An ultrasonic ranger rides on top of a robot's webcam, and this piece joins the two. Sizes are from the axis of the webcam's single M3 screw, at the top of the spacer, 6 mm across, that it passes through; y is forward and z up.

- The ranger's board is 43 wide and spans z 7 to 27. Its back is at y -0.5.
- Its M2.5 holes are at x -19, z 22.5 and x 19, z 9.5.
- It needs 3 mm free behind it for its chips.
- Its connector pins run straight back at z 26.1 and above, and the plug starts at y -5.5.
- The ranger weighs 11 g and nods and pans with the camera.
- It must face exactly where the camera looks.
- Make one, as cheaply as possible.

The job is an L: a foot on the webcam and an upright behind the ranger. Aluminium angle already has that shape, square and stiff, so I saw a 48 mm length, drill it and tumble off the burrs. With 11 g to carry, 1.5 mm is ample.

The upright's front face is at y -3.5, so 3 mm spacers put the board where it belongs and keep its chips clear. It is 25 high, which lets the connector pins pass over its top edge with 1.1 mm to spare.

The foot is 10 deep with a 3.4 mm hole. The M3 head clears the upright by 0.7 mm and stands 3 mm below the ranger's board. The board covers it, so the bracket is screwed down first. Only that screw's grip keeps the bracket from turning on the spacer, so hold the upright square to the camera's line of sight while tightening it. The ranger's two holes are 2.7 mm, and there is a third, spare one at the lower left.

CAD program (FreeCAD, mm):

```python
"""Ranger bracket.

Here y = 0 is the upright's back, 5 mm behind the M3 screw's axis; x and z are as in the brief.
CAM_BOSS_Y (the screw) and BRACKET_Y (the upright's back) are measured forward from the webcam's hinge.
"""

import FreeCAD as App
import Part
from FreeCAD import Vector

M3_CLEAR = 3.4
CAM_BOSS_Y = 5.5
BRACKET_W, BRACKET_H, BRACKET_FOOT, BRACKET_T, BRACKET_Y = 48, 25, 10, 1.5, 0.5
RANGER_HOLES, SPARE_HOLE, RANGER_HOLE = [(-19, 22.5), (19, 9.5)], (-18, 5.5), 2.7
BRACKET_SCREW_Y = CAM_BOSS_Y - BRACKET_Y

corner = Vector(-BRACKET_W / 2, 0, 0)
foot = Part.makeBox(BRACKET_W, BRACKET_FOOT, BRACKET_T, corner)
upright = Part.makeBox(BRACKET_W, BRACKET_T, BRACKET_H, corner)
bracket = foot.fuse(upright).removeSplitter()

holes = [Part.makeCylinder(M3_CLEAR / 2, BRACKET_T, Vector(0, BRACKET_SCREW_Y, 0))]
for x, z in (*RANGER_HOLES, SPARE_HOLE):
    holes.append(Part.makeCylinder(RANGER_HOLE / 2, BRACKET_T, Vector(x, 0, z), Vector(0, 1, 0)))
bracket = bracket.cut(holes)

result = bracket
Part.show(result)
```
